One standard cuvette, 12.5 x 12.5 x 45 mm, has to stand upright in a light beam, always in the same corner. Design what holds it. Datum: the pocket's centre at beam height, with the beam along x.

- The cuvette's floor is 8.5 mm below the beam.
- Two posts carry the part. Their tops are 20.5 mm above the beam at y ±14.2, for 2.9 mm screws from above.
- It is lifted out through an opening of 34.9 x 37.9 mm.
- Below the posts it hangs in a drained cup, 21 mm square inside.
- A loose cover lies 26.5 mm above the beam, with a 16 mm square hole through which the cuvette is dropped.
- A leaf spring, 3.5 mm wide, pushes on the cuvette's corner at (-x, +y). Its 2.2 mm screw enters from below, 17.5 mm out on that diagonal, with its seat 16 mm above the beam.

Water, solvents and stray light are all present. We build 3,000 a year.

The pocket must be black, stiff and untroubled by spills, so it is moulded in black PBT with 30% glass. The pocket hangs from a 3 mm plate of 32.4 x 35.4 mm, which passes the opening with over 1 mm to spare on each side.

The pocket is about 12.7 mm square at its floor and widens slightly upwards, so the core releases and the cuvette is guided most closely near its floor. Walls are about 2 mm, thinning to 1 mm just under the plate, where the mouth's flare cuts in. One corner is cut away for the spring, with a boss for its screw, and the spring pushes the cuvette into the opposite corner.

Openings on both beam sides run from the floor to 8.5 mm above the beam. They are formed by blades from below that meet the core, so the mould needs no slides, and spilt liquid drains out through them.

The mouth flares to 18.4 mm. That is wider than the cover's 16 mm hole, so a cuvette coming through the hole cannot land on an edge.

The model, in CadQuery:

```python
"""Reference holder. It comes out through the opening once the cover is lifted; its mouth is wider than the cover's hole.
The pocket's centre is at x = y = 0, and z = 0 lies 106 below the beam"""

from math import cos, radians, sin
import cadquery as cq


def polar(r, angle, about=(0, 0)):
    return about[0] + r * cos(radians(angle)), about[1] + r * sin(radians(angle))


WALL = 3
PILOT = {2.2: 1.8, 2.9: 2.4, 3.5: 2.9}
CLEAR = {2.2: 2.5, 2.9: 3.4, 3: 3.4, 3.5: 4.5}
BEAM_Z = 106
POCKET = 12.7
POCKET_WALL = 2
CELL_Z = BEAM_Z - 8.5
HOLDER_Z = 129.5
HOLDER_MOUTH = 18.4
HOLDER_HOLES = [(0, -14.2), (0, 14.2)]
CHIMNEY_W = 35
CHIMNEY_L = 38
LEAF_Z = 122
LEAF_SCREW = 17.5
CAROUSEL_Z = 135
DRAFT = 0.6


def level(z):
    return cq.Workplane("XY", origin=(0, 0, z))


def rounded(x, y, r):
    return cq.Sketch().rect(x, y).vertices().fillet(r)


def chimney_plan(grow):
    """The outline of the opening above the cup, grown on every side."""
    return rounded(CHIMNEY_W + 2 * grow, CHIMNEY_L + 2 * grow, 3 + grow)


def beam_slots():
    """The openings for the beam in a pocket's walls, 17 high from its floor."""
    floor = CELL_Z - POCKET_WALL
    return (
        level(floor)
        .moveTo(8.2, 0).rect(5.6, 8)
        .moveTo(-8.2, 1.1).rect(5.6, 10.2)
        .extrude(2 * BEAM_Z - CELL_Z - floor, taper=2.5)
    )


def cell_room():
    """A cuvette's room with its lead-in, and the notch across one corner for the spring."""
    mouth = POCKET + 2 * 0.26
    room = level(CELL_Z + 29).rect(mouth, mouth).extrude(-29, taper=0.55)
    lead_in = (
        level(CAROUSEL_Z)
        .rect(mouth + 2.6, mouth + 2.6)
        .extrude(CELL_Z + 27 - CAROUSEL_Z, taper=8)
    )
    notch = (
        level(CAROUSEL_Z)
        .transformed(rotate=(0, 0, 135))
        .center(9.5, 0)
        .rect(9, 7.4)
        .extrude(CELL_Z - POCKET_WALL - CAROUSEL_Z, taper=3)
    )
    return room.union(lead_in).union(notch)


# Cuvette pocket that hangs from the top plate, with the boss for its spring
side = POCKET + 2 * (POCKET_WALL + 0.4)
boss = polar(LEAF_SCREW, 135)

plate = level(HOLDER_Z - WALL).placeSketch(chimney_plan(-1.3)).extrude(WALL, taper=1)
pocket = (
    level(HOLDER_Z)
    .placeSketch(rounded(side, side, 1.5))
    .extrude(CELL_Z - POCKET_WALL - HOLDER_Z, taper=DRAFT)
)
spring_boss = level(HOLDER_Z).moveTo(*boss).circle(5.2 / 2).extrude(LEAF_Z - HOLDER_Z, taper=DRAFT)

# Cored hole in which a screw forms its thread
pilot = level(LEAF_Z).moveTo(*boss).circle(PILOT[2.2] / 2).extrude(HOLDER_Z - 1 - LEAF_Z, taper=DRAFT)

mouth = level(HOLDER_Z).rect(HOLDER_MOUTH, HOLDER_MOUTH).extrude(-5, taper=28)
screws = level(HOLDER_Z).pushPoints(HOLDER_HOLES).circle(CLEAR[2.9] / 2).extrude(-WALL)

result = (
    plate
    .union(pocket)
    .union(spring_boss)
    .cut(pilot)
    .cut(cell_room())
    .cut(beam_slots())
    .cut(mouth)
    .cut(screws)
)
```
